- Joins a drone's cruise motor, which sits inside the nose, to the propeller in front of it.
- Datum: front face of the motor's rotor, on its axis; distances run forward.
- The rotor has a centring boss of 19 mm, 3 mm high, and four M3 threads on a 30 mm circle.
- The nose ends at 16 mm. The way out through it is 30 mm wide and starts at 10 mm; up to 9 mm, the room inside is at least 46 mm wide.
- The propeller's hub is 26 mm across and 13 mm thick, with a bore for an 8 mm shank. Its rear face must be at least 20 mm ahead of the nose.
- An M8 nut 14 mm long clamps it.
- Peak torque 1.75 N·m, thrust 57 N, up to 9,500 rpm.
- It must run true. One for each aircraft, 600 a year.

Everything here is round and must run true, so I turn it from 6061-T6 bar. The shank is turned and threaded first; then the flange is faced and bored.

A flange 38 mm across and 3 mm thick takes the four screws. The 19 mm bore centres it on the motor's boss. The body is 24 mm across: it passes the nose with 3 mm all round and leaves 0.25 mm beside the screw heads.

The seat is at 41 mm, which puts the hub 25 mm ahead of the nose. The M8 shank ends at 77 mm, 9 mm beyond the nut.

Friction on the seat drives the propeller. At a coefficient of 0.2 and a mean radius of 8.2 mm, 1.75 N·m needs about 1,070 N of clamping. With the thrust of 57 N on top, the thread sees 31 MPa.

The bore runs 35 mm deep to save mass. It leaves a 2.5 mm wall, which sees only about 1 MPa in torsion, and 6 mm behind the seat.

The part in CadQuery (millimetres):

```python
"""Propeller adaptor. It bolts to the cruise motor's bell, centred on its boss, and carries the propeller on an M8 shank."""

import cadquery as cq

CRUISE_PCD = 30
ADAPTOR_FLANGE, ADAPTOR_D, ADAPTOR_SEAT, ADAPTOR_LENGTH, ADAPTOR_THREAD = (38, 3), 24, 41, 77, 8
ADAPTOR_BORE = (19, 35)

(flange, thick), (bore, deep) = ADAPTOR_FLANGE, ADAPTOR_BORE
shank = ADAPTOR_THREAD / 2
adaptor = (
    cq.Workplane("XZ")
    .polyline([(0, deep), (bore / 2, deep), (bore / 2, 0), (flange / 2, 0), (flange / 2, thick), (ADAPTOR_D / 2, thick), (ADAPTOR_D / 2, ADAPTOR_SEAT - 0.5),
               (ADAPTOR_D / 2 - 0.5, ADAPTOR_SEAT), (shank, ADAPTOR_SEAT), (shank, ADAPTOR_LENGTH - 1), (shank - 1, ADAPTOR_LENGTH), (0, ADAPTOR_LENGTH)])
    .close()
    .revolve(360, (0, 0, 0), (0, 1, 0))
    .copyWorkplane(cq.Workplane("XY"))
    .polarArray(CRUISE_PCD / 2, 45, 360, 4)
    .circle(1.7)
    .cutThruAll()
)

result = adaptor
```
